Guard for a trolley's drive chain. Datum: axle centre fore and aft, machine's middle sideways, floor for height. Left and right are as seen from the front.

- The far side is closed by a chassis plate whose face is 60 mm left of the middle. Its top edge runs at 184 mm, from 80 mm ahead to 250 mm behind.
- From 95 mm back it stands on a floor plate at 71 mm.
- Ahead of that a screwed-on tray covers it from below. The tray's top is at 63 mm, and it reaches 30 mm right of the middle.
- The chain runs 32 mm left of the middle and is 14 mm wide. It reaches 171 mm high and 230 mm back.
- The axle, 100 mm high, is fitted from below with its 68 mm differential, which turns through the case's right wall.
- The motor's bracket has its face 7 mm left of the middle. The heads of four M6 screws stand 6 mm out of it round the pinion, 56 mm over all in length and height, and move with the motor. Its 54 mm pinion, 193 mm behind and 141 mm high, passes through the wall and slides 7 mm forward or back for tension.
- A cross beam begins 85 mm ahead.
- No load; 60 a year.

Nothing loads this guard, so 2 mm S235 is enough. One laser-cut blank with three folds makes the right wall, front, top and back. The folds run to the chassis plate at 60 mm, which closes the far side. Top and back end flush with its outline, so the weld there is a plain edge seam. The top leaves about 10 mm over the chain.

The differential has to come up from below, so its opening is a slot 74 mm wide, open at the bottom, with 3 mm over and beside the turning case. Lower down the gap widens, to 19 mm at the wall's lower edge, and the chain hangs 5 mm below that edge. The tray covers both from below, 8 mm under the wall.

The pinion's mouth is 76 mm long and 64 mm high. It also takes the heads of the motor's screws, which at 56 mm reach further than the pinion. The extra length follows the motor's slide and still leaves 3 mm at either end. The wall stands 0.5 mm off the bracket, so the bracket covers the mouth yet can move for tension.

The model, in CadQuery:

```python
"""Chain case."""

import math
import cadquery as cq

RAIL_TOP = 54
BEND_R = 2  # inside radius
SKIN = 2
SHEET = 3
HEAVY = 8
BELLY = RAIL_TOP + 6  # the chassis's underside, 6 over the pipe rails that the trolley also runs on
UNDER = BELLY + SHEET
INNER_X = 60
CASE_FRONT, CASE_REAR, CASE_TOP, CASE_SLOT, CASE_MOUTH = -80, 250, 184, 74, (76, 64, 10)
MOTOR_FLOOR_TOP = UNDER + HEAVY
AXLE_Z = 100
MOTOR_H = 70
MOTOR_T = 5
CHAIN_GAP = 30
TRAVEL_MOTOR_Y = 193
TRAVEL_CHAIN_X = -32
TRAVEL_MOTOR_Z = MOTOR_FLOOR_TOP + MOTOR_H

CASE_X = TRAVEL_CHAIN_X + CHAIN_GAP - MOTOR_T - 0.5

bend = SKIN + BEND_R
front, rear, low, top = CASE_FRONT + bend, CASE_REAR - bend, MOTOR_FLOOR_TOP, CASE_TOP - bend


def flange(start, along, length):
    """A bend and its leg, folded toward -x from the sheet's edge that runs from start (y, z)."""
    depth, c = INNER_X + CASE_X, math.sqrt(0.5)
    return (
        cq.Workplane(cq.Plane(origin=(CASE_X, *start), xDir=(-1, 0, 0), normal=along))
        .moveTo(0, 0)
        .threePointArc((bend - bend * c, bend * c), (bend, bend))
        .lineTo(depth, bend)
        .lineTo(depth, BEND_R)
        .lineTo(bend, BEND_R)
        .threePointArc((bend - BEND_R * c, BEND_R * c), (SKIN, 0))
        .close()
        .extrude(length)
    )


sheet = cq.Workplane("YZ", origin=(CASE_X - SKIN, 0, 0))
slot = sheet.moveTo(0, AXLE_Z / 2).slot2D(AXLE_Z + CASE_SLOT, CASE_SLOT, 90).extrude(SKIN)
mouth = (
    sheet.moveTo(TRAVEL_MOTOR_Y, TRAVEL_MOTOR_Z)
    .rect(*CASE_MOUTH[:2])
    .extrude(SKIN)
    .edges("|X")
    .fillet(CASE_MOUTH[2])
)

result = (
    sheet.moveTo((front + rear) / 2, (low + top) / 2)
    .rect(rear - front, top - low)
    .extrude(SKIN)
    .cut(slot)
    .cut(mouth)
    .union(flange((front, low), (0, 0, 1), top - 1 - low))
    .union(flange((front + 1, top), (0, 1, 0), rear - front - 2))
    .union(flange((rear, top - 1), (0, 0, -1), top - 1 - low))
)
```
